- A printed, coloured name field on a servo drive's front, beside its power terminals.
- Datum, in mm: across from the outer edge of the front; up from the drive's lower end.
- The flat field is 8 wide. On its inner side it ends at the seam between two plastic covers. At the top the drive ends at 190.
- Lower down the seam slants away from this field. It passes through (8, 113), rising by 4 for every 8 towards the outer edge, and the print should follow that line.
- The covers part at the seam for service, so the strip may not cross it.
- Wiped now and then; 20,000 a year.

The strip should fill its field, yet a film that reaches an edge gets caught and peels. I keep it 0.3 mm inside the outer edge and the seam, which makes it 7.4 mm wide, and 0.5 mm short of the drive's end.

The lower end is cut on a slant, from 113.5 mm at the seam to 117.5 mm at the outer edge. That carries the line of the seam across the front, 0.35 mm above it at the seam and 0.65 mm at the outer edge, so the coloured field looks like part of the joint. It is slightly steeper than the seam: it rises 4 mm over the strip's 7.4 mm, where the seam's slope would give 3.7 mm. To run parallel, it must end at 117.2 mm at the outer edge.

Polyester film 0.2 mm thick takes print and wiping. It is self-adhesive and cut on a steel-rule die, with 0.5 mm corners: small enough to look crisp, and round enough not to start a tear.

The part in build123d (millimetres):

```python
"""Name strip. The front's outer edge is at x = 10, the drive's lower end at y = 0; the print faces +z."""

from build123d import *

FILM = 0.2
HEIGHT = 190
NOSE = 10
SEAM_JOG = 18
JOG_Y = (109, 113)


def outline(points, plane=Plane.XY):
    """A face through (x, y) corners; a third number rounds that corner."""
    area = sum(a[0] * b[1] - b[0] * a[1] for a, b in zip(points, [*points[1:], points[0]]))
    face = Face(Wire.make_polygon([p[:2] for p in (points if area > 0 else points[::-1])]))
    for x, y, r in (p for p in points if len(p) > 2):
        face = face.fillet_2d(r, [face.vertices().sort_by_distance((x, y, 0))[0]])
    return plane * face


NAME_STRIP = [(NOSE + 0.3, 117.5, 0.5), (SEAM_JOG - 0.3, JOG_Y[1] + 0.5, 0.5), (SEAM_JOG - 0.3, HEIGHT - 0.5, 0.5), (NOSE + 0.3, HEIGHT - 0.5, 0.5)]
points = NAME_STRIP

with BuildPart() as label:
    extrude(outline(points), FILM, dir=(0, 0, 1))

result = label.part
```
